The operator's console of a cloth-cutting machine hangs on one hollow post of its welded frame. Two M10 bolts pass right through the post, and something has to stop them from squeezing it flat.

- The post is a mild steel tube, 100 mm deep along the bolts, with 4 mm walls.
- The bolt heads are 16 mm across and bear on the post's inner side. The console's flange lies against the outer side.
- Each bolt is tightened to 15 kN, so that the console stays firm when someone leans on it with 500 N.
- The holes in the post can be drilled to suit, up to 20 mm.
- The piece becomes part of the frame before painting.
- 300 a year.

The clamp force has to go from the bolt head to the flange without passing through the post's walls. A plain tube round each bolt does that.

I saw it to 100 mm, the depth of the post, so its ends lie flush with both faces. The bore is 11 mm, which lets an M10 bolt through with 1 mm to spare. The outside is 16 mm, the same as the bolt head, so the head bears on the full ring.

That ring has π/4 x (16² - 11²) = 106 mm². At 15 kN it carries 141 MPa, against 235 MPa yield for S235. The same grade as the post also welds to it readily. The sleeve itself needs no machining beyond two square cuts. Once it is in the post, the weld at each end is ground flush, or the bolt head and the flange would sit on the bead instead of the ring.

CAD program (CadQuery, mm):

```python
"""Console sleeve."""

import cadquery as cq

UPRIGHT = (100, 50, 4)
CONSOLE_SLEEVE = (11, 16)


def make_sleeve(bore, d, length):
    return cq.Workplane("XY").circle(d / 2).circle(bore / 2).extrude(length)


result = make_sleeve(*CONSOLE_SLEEVE, UPRIGHT[0])
```
